- Walls of the gas-tight chamber between a gas cabinet's partition and its exhaust plate. Ordinary electrics stand outside it.
- Datum: the centre of the partition's 130 × 210 air opening (across × deep), on the partition's top.
- Guard nuts, 7.9 across, stand on the partition at (±50, ±114). The guard below has 8 mm slots, which need 20 mm to the fan's blades.
- The 160 × 260 exhaust plate closes the top. From it hang a fan, 120 × 120 × 38, centred 40 to the rear, and a gas detector, 32 across and 50 long, 75 to the front.
- The cabinet's roof is 173 above the partition; cable gland and duct collar need the space over the plate.
- The fan's cable is tied to the right wall, at an M4 stud 55 to the front and 42 up.
- Load: fan and detector, 0.5 kg, and slight suction. Dry air with traces of methane or hydrogen.
- 400 a year.

Gas must not reach the electrics, so the walls are one strip of 1 mm DC01 rolled into a closed band. That leaves a single upright seam, in the front wall, to weld. The corners have a 10 mm inside radius, so the welds to partition and plate run round without a sharp turn.

Inside it measures 150 × 250 mm. The fan has 15 mm at each side and 25 mm behind, the detector 34 mm in front, and the guard nuts about 7 mm to the walls.

At 80 mm high, the detector hangs fully inside, 30 mm above the partition. The fan's intake is 42 mm above it, twice what the guard's slots ask, and 93 mm remains up to the roof.

A deep-drawn box would save the seam, but a tool at, say, €30,000 over five years adds €15 to each.

The one 4 mm hole takes the cable's stud, which is pressed in and closes it. Powder coating follows welding.

CAD program (build123d, mm):

```python
"""Fan box. Welded all round to partition and exhaust plate. It holds fan and detector, and is on the fan's suction side."""

from build123d import *

HEIGHT = 1800
THIN, MID, THICK = 1, 2, 3  # sheet thicknesses; a bend's inside radius is one thickness unless another is given
HEADER = 160
SOFFIT = HEIGHT - HEADER
DOOR_TOP = SOFFIT - 3.5
REBATE = 12.5  # the doors lap floor and partition by this
CEILING = DOOR_TOP - REBATE
DECK = CEILING + MID
LAMP_X = 200
SEAM = 0.2
BOX_Y = 290
BOX_W = 150
BOX_D = 250
BOX_H = 80
BOX_R = 10
BOX_TOP = DECK + BOX_H
DUCT_Z = BOX_TOP + MID
REMOTE_Y = 80
TIE_ARM = 13
TIE_STUD = 4
DECK_TIES = {"mains": (358, 190, -90), "feed": (260, 228, 90), "fan": (135, 228, 90), "detector": (125, 205, -90), "sounder": (32, 75, 90), "sounder block": (145, 80, 90),
             "lamp": (LAMP_X, 80, 180), "button": (248, 74, -90), "remote block": (268, 150, 0), "remote": (355, REMOTE_Y, -90)}  # x, y and the way to the stud
FLANGE_TIE, WALL_TIE = (70, 195), (222, DECK + 42)  # on the fan box's top (x, y) and side (y, z)
UP = (0, 0, 1)
IN = (0, 1, 0)
EAST = (1, 0, 0)


def about(centre, points):
    return [(centre[0] + u, centre[1] + v) for u, v in points]


def folded(t, *points):
    """Section of a folded sheet, which lies left of the line through the points. A third number is that corner's radius."""
    face = [Vector(*p[:2]) for p in points]
    left = [(b - a).normalized().rotate(Axis.Z, 90) for a, b in zip(face, face[1:])]
    back = [p + (a + b) * (t / (1 + a.dot(b))) for p, a, b in zip(face, left[:1] + left, left + left[-1:])]
    turns = [1 if a.cross(b).Z > 0 else -1 for a, b in zip(left, left[1:])]
    with BuildSketch() as section:
        Polygon(*face, *back[::-1], align=None)
        for point, turn, near, far in zip(points[1:], turns, face[1:], back[1:]):
            radius = point[2] if len(point) > 2 else 2 * t if turn > 0 else t
            fillet(section.vertices().sort_by_distance(near)[0], radius)
            fillet(section.vertices().sort_by_distance(far)[0], radius - turn * t)
    return section.sketch


def pierce(plane, d, points, reach=THICK):
    """Holes through the sheet that lies at the plane."""
    with BuildSketch(plane) as holes:
        with Locations(*points):
            Circle(d / 2)
    extrude(holes.sketch, reach, both=True, mode=Mode.SUBTRACT)


def band(width, height, radius, depth):
    """A strip rolled round an opening of these sizes, with its welded seam at -y."""
    x, y, r = width / 2 + THIN, height / 2 + THIN, radius + THIN
    with BuildPart() as strip:
        extrude(folded(THIN, (SEAM / 2, -y), (x, -y, r), (x, y, r), (-x, y, r), (-x, -y, r), (-SEAM / 2, -y)), depth, dir=UP)
    return strip.part


def tie_stud(name):
    return tuple((TIES[name][0] * Pos(TIE_ARM, 0)).position)


TIES = {**{name: (Location((x, y, DECK), (0, 0, turn)), MID) for name, (x, y, turn) in DECK_TIES.items()},  # place, sheet
        "flange": (Location((*FLANGE_TIE, DUCT_Z), (0, 0, -90)), MID), "wall": (Plane((BOX_W / 2 + THIN, *WALL_TIE), IN, EAST).location, THIN)}

with BuildPart() as box:
    add(band(BOX_W, BOX_D, BOX_R, BOX_H))
    pierce(Plane.YZ.offset(BOX_W / 2), TIE_STUD, about((-BOX_Y, -DECK), [tie_stud("wall")[1:]]))

result = box.part
```
